- Job: cover all 96 wells of a polypropylene deep-well plate, let pipette tips through, close again, and be reused.
- Plate, from the corner of its base by A1: first well centre at 14.38 mm along and 11.24 mm across; 12 x 8 wells at 9.00 mm; bores 8.5 ±0.1 mm with flat rims. Stay within the 127.76 x 85.48 mm base.
- At most 1 mm above the rims, and 20 g.
- Tips: shafts up to 5 mm, on the well centres.
- Hand loads: 30 N at a time to fit, 10 N to remove, 4 N a tip.
- Must show which way round it goes and have room for a lot mark.
- Stored at -80 °C; steamed at 121 °C off the plate; washed in ethanol and dilute bleach.
- 200,000 a year.

Steam and deep cold together point to silicone, injected as a liquid and cured in a closed mould.

Each well gets a hollow plug 2.8 mm long. Its nose enters freely for 1 mm, a 10 degree cone squeezes the wall, and a 1.2 mm band seals. The band reaches 8.8 mm at the root, so even an 8.6 mm bore squeezes it by 0.2 mm there. The sheet above supports the root against cold shrinkage. No flank is undercut, so the plugs draw straight from their pockets.

The 6.3 mm hollow clears a 5 mm shaft. Its 0.6 mm floor has a 5.5 mm slit, cut after curing, that stops just short of the floor's corner radius.

The 0.8 mm sheet bends easily, so the plugs peel out a few at a time. Two tabs at one end start the peel at a corner; their roots are rounded against tearing. Chamfers mark one long edge, and a 0.15 mm deep panel on one tab takes the lot mark.

The model, in build123d:

```python
"""Mat, plugs down. The origin is the centre of the well grid, level with the plugs' noses.

The corner of the plate's base by A1 is at X = -63.88, Y = 42.74; the wells' rims are at Z = 2.8.
"""

from math import radians, tan
from build123d import *

PITCH, COLUMNS, ROWS = 9, 12, 8
LENGTH, WIDTH = 123, 80
SHEET = 0.8
CHAMFER, CORNER_R = 7, 0.8
RECESS_WIDTH, RECESS_DEPTH, RECESS_FLARE = 46, 6.5, 15
PANEL_AT, PANEL_LENGTH, PANEL_WIDTH = (58, 32), 11, 3
PANEL_DEPTH = 0.15
WELL_D = 8.5  # bore of the plate's wells
SQUEEZE = 0.3  # on the diameter at the root: 3.5 % of the bore
PLUG_LENGTH = 2.8
BAND, BAND_DRAFT = 1.2, 2  # sealing band under the sheet
LEAD_IN, NOSE_R = 10, 0.5  # the cone under the band meets the rim, the nose passes clear
HOLLOW_D = 6.3
HOLLOW_DRAFT, FLOOR, FLOOR_R = 1, 0.6, 0.3
SLIT_LENGTH = 5.5
SLIT_GAP = 0.01  # the knife takes nothing away; this hairline keeps the two faces distinct
HEIGHT = PLUG_LENGTH + SHEET
TAB_ROOT = LENGTH / 2 - RECESS_DEPTH


def wells():
    return GridLocations(PITCH, PITCH, COLUMNS, ROWS)


def plug():
    """The outside of one plug, standing on its nose."""
    root_r = (WELL_D + SQUEEZE) / 2
    band_r = root_r - BAND * tan(radians(BAND_DRAFT))
    nose_r = band_r - (PLUG_LENGTH - BAND) * tan(radians(LEAD_IN))
    with BuildPart() as part:
        with BuildSketch(Plane.XZ) as section:
            Polygon((0, 0), (nose_r, 0), (band_r, PLUG_LENGTH - BAND), (root_r, PLUG_LENGTH), (0, PLUG_LENGTH), align=None)
            fillet(section.vertices().group_by(Axis.Y)[0].sort_by(Axis.X)[-1], NOSE_R)
        revolve(axis=Axis.Z)
    return part.part


def hollow():
    """The room in one plug, down to its floor."""
    with BuildPart() as part:
        with BuildSketch(Plane.XY.offset(HEIGHT)):
            Circle(HOLLOW_D / 2)
        extrude(amount=FLOOR - HEIGHT, taper=HOLLOW_DRAFT)
        fillet(part.faces().sort_by(Axis.Z)[0].edges(), FLOOR_R)
    return part.part


def envelope():
    """The sheet with its two pull tabs, and the plugs, still solid."""
    one_plug = plug()
    root = RECESS_WIDTH / 2
    mouth = root + RECESS_DEPTH * tan(radians(RECESS_FLARE))
    with BuildPart() as part:
        with BuildSketch(Plane.XY.offset(PLUG_LENGTH)) as outline:
            Rectangle(LENGTH, WIDTH)
            chamfer(outline.vertices().group_by(Axis.Y)[0], CHAMFER)  # row H side: shows the way round
            Polygon((TAB_ROOT, -root), (LENGTH / 2, -mouth), (LENGTH / 2, mouth), (TAB_ROOT, root), align=None, mode=Mode.SUBTRACT)
            fillet(outline.vertices(), CORNER_R)
        extrude(amount=SHEET)
        with wells():
            add(one_plug)
    return part.part


def moulding():
    """The mat as it leaves the mould, its floors still closed."""
    solid, one_hollow = envelope(), hollow()
    with BuildPart() as part:
        add(solid)
        with wells():
            add(one_hollow, mode=Mode.SUBTRACT)
        with BuildSketch(Plane.XY.offset(HEIGHT)):  # marking panel on the tab by A12
            with Locations(PANEL_AT):
                Rectangle(PANEL_WIDTH, PANEL_LENGTH)
        extrude(amount=-PANEL_DEPTH, mode=Mode.SUBTRACT)
    return part.part


blank = moulding()
with BuildPart() as mat:
    add(blank)
    with BuildSketch():
        with wells():
            Rectangle(SLIT_LENGTH, SLIT_GAP)
    extrude(amount=HEIGHT, mode=Mode.SUBTRACT)

result = mat.part
```
